An oil tank of welded 4 mm sheet, about 55 kg when full, stands on the steel deck of a demolition machine. Two supports carry it and hold it down. Design the support.

- Tank floor: flat, 433 mm long and 210 mm wide; supports can be welded to it.
- Deck: 12 mm thick. For each support it has two M8 threads, 234 mm apart across the tank. Each lies 12 mm outside a tank wall.
- Two screw heads of the slew bearing lie under the tank, and stand 14.5 mm above the deck. The nearer one's washer begins 17 mm from the rear support's centre line.
- Screws go in from above, beside the tank.
- Constant hammering from a breaker.
- 300 a year.

The bearing's screw heads set the height: they stand 14.5 mm up, so the tank's floor must lie higher. Flat bar of 30 x 15 mm would leave only 0.5 mm, and that is too little: hot-rolled bar may be 0.5 mm thin and the bearing screws' washers 0.2 mm thick, so the floor could rest on the heads and wear through to a leak. The support is therefore flat bar of 30 x 20 mm, which leaves at least 4.8 mm over the heads. Its M8 x 30 screws reach 10 mm into the deck's threads. The tank's designer is asked to set the floor 5 mm higher than on 15 mm bar, and to leave the tank's top and ports where they are, since hood and motor are close to them. That costs less than half a litre of oil. Only the sump plug's port must rise by the same 5 mm: its hole begins 3 mm above the floor's sheet, which would otherwise run into it. The bar only needs sawing and drilling. A bent sheet foot would be lighter, but would flex under hammering.

The bar is 254 mm long and runs right across under the 210 mm tank, so it stands out 22 mm at each side. A 9 mm hole in each end takes an M8 screw. The screw's head, 13 mm across, then clears the tank wall by 5.5 mm.

Half the width is 15 mm, which leaves 2 mm to the bearing screw's washer. S355 bar welds readily to the tank's floor, and carries the load into it along the full width rather than at four points.

CAD program (FreeCAD, mm):

```python
"""Tank runner. It stands on the deck at Z = 0, with its centre line at X = 0. Y counts from the machine's middle: the tank's walls lie at 112 and 322."""

import FreeCAD as App
import Part
from FreeCAD import Vector

RUNNER_H = 20  # the slew bearing's screw heads under the tank stand 14.5 high
RUNNER_BOLTS = (100, 334)

runner = Part.makeBox(30, RUNNER_BOLTS[1] - RUNNER_BOLTS[0] + 20, RUNNER_H, Vector(-15, RUNNER_BOLTS[0] - 10, 0))
drilled = [Part.makeCylinder(9 / 2, RUNNER_H, Vector(0, y, 0)) for y in RUNNER_BOLTS]

result = runner.cut(drilled)
Part.show(result)
```
